A bench control panel weighs only 0.20 kg without this part, which closes its base from below and must help to keep it from sliding when a finger presses with 5 N, square to a face that leans at 58° to the bench. From the centre of the base and its lower rim: the opening is 145.6 × 91.6 mm with 2.8 mm corners; bosses for 2.9 mm screws end 4 mm up, at ±67.5 and ±28 mm; and two 7 mm spouts, at ±58 mm and 28 mm to the front, carry spilt reagent down to the rim. Four rubber feet, 10 mm wide and 4 mm high, go beneath at ±58 and ±38 mm, and 3,000 panels are built a year.

Weight is the job here, in a space only 4 mm deep. Steel fills it with 145 × 91 × 4 mm × 7.85 g/cm³ = 0.41 kg.

The press pushes the panel back with 4.2 N and down with 2.6 N. At 0.61 kg in all, the feet need a friction of 4.2 / (6.0 + 2.6) = 0.49. With aluminium of the same size it would be about 0.7, and with no ballast 0.92. The feet's grip on a wet bench is still to be tested.

The plate is flat, so it is laser cut from 4 mm sheet and needs no tooling. Powder coating protects it from spills.

It leaves 0.3 mm a side in the base. The four screw holes are 3.4 mm and plain: the heads may stand out below, as the feet lift the plate by 4 mm. Two 7.8 mm holes let the spouts pass right through, so spills run to the bench and not onto the steel.

The part in build123d (millimetres):

```python
"""Bottom plate."""

from build123d import *

WALL = 2.2
CLEAR_D = 3.2
BASE_W = 150
BASE_D = 96
BASE_R = 5
BOTTOM_T, BOTTOM_SCREWS = 4, (135, 56)  # the plate is also the ballast
DRAIN_U = 58
DRAIN_BOSS_D = 7
BOTTOM = (BASE_W - 2 * WALL - 0.6, BASE_D - 2 * WALL - 0.6, BASE_R - WALL)
PANEL_TILT, FACE_AT = 58, (0, -13.5, 62.5)
CASE_H = 100
CASE_V = -3
CASE_T = 16
CUT = Mode.SUBTRACT
FACE = Pos(*FACE_AT) * Rot(PANEL_TILT, 0, 0)  # on the base
GUTTER = (FACE * Pos(0, CASE_V - CASE_H / 2, -CASE_T)).position  # its Y is the spouts' line, 28 mm to the front (-Y)
DRAINS = [(u, GUTTER.Y) for u in (-DRAIN_U, DRAIN_U)]

with BuildPart() as p:
    with BuildSketch():
        RectangleRounded(*BOTTOM)
        with GridLocations(*BOTTOM_SCREWS, 2, 2):
            Circle(CLEAR_D / 2 + 0.1, mode=CUT)
        with Locations(*DRAINS):
            Circle(DRAIN_BOSS_D / 2 + 0.4, mode=CUT)
    extrude(amount=BOTTOM_T)

result = p.part
```
